Right wall of a camera box that slides in and out of a sheet shroud.

- Datum: the wall's inner face x = 0 (outward positive), its front end y = 0, its bottom edge z = 0.
- A prism unit of 0.6 kg is held between this wall and the opposite one. Its end face covers y = 1 to 59, z = 17 to 67, with M4 threads at y = 18, z = 32 and 61.
- The lid lies on top at z = 78, with M3 screws at y = 88, 178 and 263.
- The front plate, 4 mm thick, has one M3 screw at z = 46.
- The floor, 10 mm thick, lies between the walls, flush with the bottom, with an M3 thread at y = 268, z = 5.
- The box ends at y = 298.
- The shroud is at x = 13.5. Up to z = 10 the flange of its floor stands inside it, at x = 12, with nuts and M3 screws at z = 4 whose ends reach in to x = 10. The wall slides past them.
- Stray light must stay out. 200 a year.

The wall positions the prism unit and takes screws in its edges, so it is plate, not bent sheet. At 8 mm thick, an M3 thread in the top or front edge has 2.5 mm of metal on each side. The outline is a plain rectangle, 298 x 78 mm.

The prism unit is light; even a knock of 5 g gives only 0.6 x 9.81 x 5 = 29 N. Two M4 x 12 screws hold it, each 7 mm into the unit. Their heads are counterbored 3 mm and stand 1 mm out, so 4.5 mm stays free to the shroud. The floor's screw is countersunk and flush, because the ends of the shroud's screws pass 2 mm from the wall at that height.

No opening is needed apart from screw holes, which keeps light out. Milled 6061-T6 with a black powder coat does the job. Top and front threads are drilled in a jig, so that the lid and front plate fit without reworking.

CAD program (OpenSCAD, mm):

```openscad
// Right camera side, drawn where it stands in the machine: the brief's datum lies at x = 50, y = 322, z = 484, with the axes the same way.

$fn = 96;
eps = 0.01;

CAMERA_HALF = 58;
CAMERA_Y = [318, 620];
CAMERA_Z = [484, 570];
CAMERA_WALL = 8;
CAMERA_FRONT_T = 4;
CAMERA_INNER = CAMERA_HALF - CAMERA_WALL;
LID_Z = 562;
PITCH = 0.5;            // M3
CLEARANCE_M3 = 3.4;
CLEARANCE_M4 = 4.5;
COUNTERBORE = 8;        // M4

CAMERA_BODY_Y = [CAMERA_Y[0] + CAMERA_FRONT_T, CAMERA_Y[1]];

// Each screw's head bears at z = 0 and looks along +z.

module cap_hole(length, sink) {
    translate([0, 0, -length])
        cylinder(d = CLEARANCE_M4, h = length + eps);
    cylinder(d = COUNTERBORE, h = sink + eps);
}

module sunk_hole(d, length) {
    translate([0, 0, -length])
        cylinder(d = CLEARANCE_M3, h = length + eps);
    translate([0, 0, -0.62 * d])
        cylinder(r1 = d / 2, r2 = 1.12 * d + eps, h = 0.62 * d + eps);
}

// Thread at its major diameter, blind with a deeper core hole.
module tap_hole(d, length) {
    thread = length + 1;
    core = thread + 2.5 * PITCH;
    translate([0, 0, -thread])
        cylinder(d = d, h = thread);
    translate([0, 0, -core])
        cylinder(d = d - PITCH, h = core);
}

module right_camera_side() {
    difference() {
        translate([CAMERA_INNER, CAMERA_BODY_Y[0], CAMERA_Z[0]])
            cube([CAMERA_WALL, CAMERA_BODY_Y[1] - CAMERA_BODY_Y[0], LID_Z - CAMERA_Z[0]]);

        // Prism seat
        for (z = [516, 545])
            translate([CAMERA_HALF - 3, 340, z])
                rotate([0, 90, 0])
                    cap_hole(12, 3);

        // Camera floor
        translate([CAMERA_HALF, 590, 489])
            rotate([0, 90, 0])
                sunk_hole(3, 14);

        // Camera lid
        for (y = [410, 500, 585])
            translate([54, y, CAMERA_Z[1] - 3.5])
                tap_hole(3, 10);

        // Camera front
        translate([54, CAMERA_Y[0], 530])
            rotate([90, 0, 0])
                tap_hole(3, 10);
    }
}

right_camera_side();
```
